Design the rotating plate that carries six wafer discs at 1,050 °C in hydrogen and ammonia.

Datum: centre of its underside.
- It sits on a spindle with a spigot 29.6 across and 6 high, its top 2.5 bevelled. Bearing hydrogen rises through the spigot at 3 to 4.5 mbar. A drive pin, 4.65 across and 2 high, stands at radius 46.
- A disc 49.6 across and 3 thick, with an M8 screw, clamps the plate from above.
- Six levelling screws at radius 31, 60° apart, one of them in line with the drive pin, need a key from above.
- The wafer discs are 153.2 across, 9 thick and 3 N each, at radius 186, tops 25 up. Each must float and spin on the hydrogen, round a thin pin whose foot is 4.65 across and 4.7 long.
- A loose cover, 120.2 across, hides the middle.

Speed is 30 rpm at most, inside a wall of 283 radius. 60 a year.

Graphite with 0.1 of SiC stands the heat and the ammonia. I turn the disc, mill the pockets and gun-drill the ducts.

It is 22 thick and 280 in radius. Hot, it grows 1.3 and still clears the wall. Pockets 6 deep leave 16 below, room for six radial ducts of 5 mm, 7.5 under the pockets. The ducts are drilled from the rim, which is threaded M6 for plugs, into a central bore of 30. Coated, that bore has 0.2 of play on the spigot.

In each pocket two 2 mm holes feed a ring groove. Three spirals, 0.8 deep, lead the gas outward and drag the disc round. An outer groove vents it through four 4 mm holes. Pockets of 154.2 leave 0.4 a side after coating.

A well 50 across and 11 deep takes the clamping disc, which also shuts the gas in. Six 7 mm holes pass the key, and three M8 threads take a lifting handle.

The model, in FreeCAD:

```python
"""Main plate."""

import FreeCAD as App
import Part
from FreeCAD import Vector
from math import cos, radians, sin

STATIONS, STATION_R = 6, 186
POCKET_D, POCKET_H = 154.2, 6
PIN_HOLE = 5
PIN_SUNK = 5
DRIVE_HOLE = 5.5
DRIVE_HOLE_H = 2
LIFT_TAP = 8
EDGE = 0.5
PLATE_R, PLATE_T = 280, 22
REGISTER_D = 120.6
REGISTER_H = 2.5
PLENUM_D, WELL_D, WELL_Z = 30, 50, 11
DUCT_D, DUCT_Z, PLUG_TAP_H, PLUG_SEAT_D, PLUG_SEAT_H = 5, 6, 17, 8.5, 3.5
PLUG_D = 6
FEED_R, FEED_H, FEED_HOLE, GROOVE_W = 12, 1.5, 2, 6
SPIRALS, SPIRAL_IN, SPIRAL_OUT, SPIRAL_W, SPIRAL_H = 3, 18, 60, 12, 0.8
VENT_R, VENT_H, VENT_HOLE, VENTS = 70, 2, 4, 4
LEVEL_R = 31
KEY_HOLE = 7
X, Z = Vector(1, 0, 0), Vector(0, 0, 1)


def polar(r, angle):
    return r * cos(radians(angle)), r * sin(radians(angle))


def circle(r, n, start=0):
    return [polar(r, start + 360 * k / n) for k in range(n)]


STATION_ANGLES = [360 * k / STATIONS for k in range(STATIONS)]
FEEDS_AT = circle(FEED_R, 2)
VENTS_AT = circle(VENT_R, VENTS, 45)
LOCKS_AT = circle(LEVEL_R, 3, 30)
JACKS_AT = circle(LEVEL_R, 3, 90)
DRIVE_AT = polar(46, 90)
LIFTS_AT = circle(46, 3, 30)


def tube(inner, outer, height, z=0):
    base = Vector(0, 0, z)
    return Part.makeCylinder(outer, height, base).cut(Part.makeCylinder(inner, height, base))


def spiral_slot():
    """One arc-shaped slot, its top at z = 0"""
    middle = (SPIRAL_IN - SPIRAL_OUT) / 2
    r = (SPIRAL_IN + SPIRAL_OUT) / 2
    w = SPIRAL_W / 2

    def arc(*points):
        return Part.Arc(*[Vector(x, y, -SPIRAL_H) for x, y in points]).toShape()

    outline = Part.Wire([
        arc((SPIRAL_IN + w, 0), (middle, r + w), (-SPIRAL_OUT - w, 0)),
        arc((-SPIRAL_OUT - w, 0), (-SPIRAL_OUT, -w), (-SPIRAL_OUT + w, 0)),
        arc((-SPIRAL_OUT + w, 0), (middle, r - w), (SPIRAL_IN - w, 0)),
        arc((SPIRAL_IN - w, 0), (SPIRAL_IN, -w), (SPIRAL_IN + w, 0)),
    ])
    return Part.Face(outline).extrude(Vector(0, 0, SPIRAL_H))


def bearing_room():
    """What is cut from the plate at one station, z = 0 on the pocket's floor"""
    pocket = Part.makeCylinder(POCKET_D / 2, POCKET_H)
    parts = [
        tube(FEED_R - GROOVE_W / 2, FEED_R + GROOVE_W / 2, FEED_H, -FEED_H),
        tube(VENT_R - GROOVE_W / 2, VENT_R + GROOVE_W / 2, VENT_H, -VENT_H),
    ]
    slot = spiral_slot()
    parts += [slot.rotated(Vector(), Z, 360 * k / SPIRALS) for k in range(SPIRALS)]
    parts.append(Part.makeCylinder(PIN_HOLE / 2, PIN_SUNK, Vector(0, 0, -PIN_SUNK)))
    feed_depth = PLATE_T - POCKET_H - DUCT_Z
    for x, y in FEEDS_AT:
        parts.append(Part.makeCylinder(FEED_HOLE / 2, feed_depth, Vector(x, y, -feed_depth)))
    for x, y in VENTS_AT:
        parts.append(Part.makeCylinder(VENT_HOLE / 2, PLATE_T, Vector(x, y, -PLATE_T)))
    return pocket.multiFuse(parts).removeSplitter()


def through(d, x, y):
    return Part.makeCylinder(d / 2, PLATE_T, Vector(x, y, 0))


plate = Part.makeCylinder(PLATE_R, PLATE_T)
plate = plate.makeChamfer(EDGE, [e for e in plate.Edges if isinstance(e.Curve, Part.Circle)])

plate = plate.cut([
    Part.makeCylinder(REGISTER_D / 2, REGISTER_H, Vector(0, 0, PLATE_T - REGISTER_H)),
    Part.makeCylinder(WELL_D / 2, PLATE_T - WELL_Z, Vector(0, 0, WELL_Z)),
    through(PLENUM_D, 0, 0),
])

# the levelling key passes here
plate = plate.cut([through(KEY_HOLE, x, y) for x, y in LOCKS_AT + JACKS_AT])

# the drive pin is sighted from above
x, y = DRIVE_AT
plate = plate.cut([
    Part.makeCylinder(DRIVE_HOLE / 2, DRIVE_HOLE_H, Vector(x, y, 0)),
    Part.makeCone(DRIVE_HOLE / 2, 0, 0.3 * DRIVE_HOLE, Vector(x, y, DRIVE_HOLE_H)),
    through(VENT_HOLE, x, y),
])

# M8 for the lifting handle
plate = plate.cut([through(LIFT_TAP, x, y) for x, y in LIFTS_AT])

room = bearing_room().translated(Vector(STATION_R, 0, PLATE_T - POCKET_H))
plate = plate.cut([room.rotated(Vector(), Z, a) for a in STATION_ANGLES])

duct_end = PLENUM_D / 3
duct = Part.makeCylinder(DUCT_D / 2, PLATE_R - duct_end, Vector(duct_end, 0, DUCT_Z), X)
duct = duct.multiFuse([
    Part.makeCylinder(PLUG_D / 2, PLUG_TAP_H, Vector(PLATE_R - PLUG_TAP_H, 0, DUCT_Z), X),
    Part.makeCylinder(PLUG_SEAT_D / 2, 2 * PLUG_SEAT_H, Vector(PLATE_R - PLUG_SEAT_H, 0, DUCT_Z), X),
]).removeSplitter()
plate = plate.cut([duct.rotated(Vector(), Z, a) for a in STATION_ANGLES])

result = plate.removeSplitter()
Part.show(result)
```
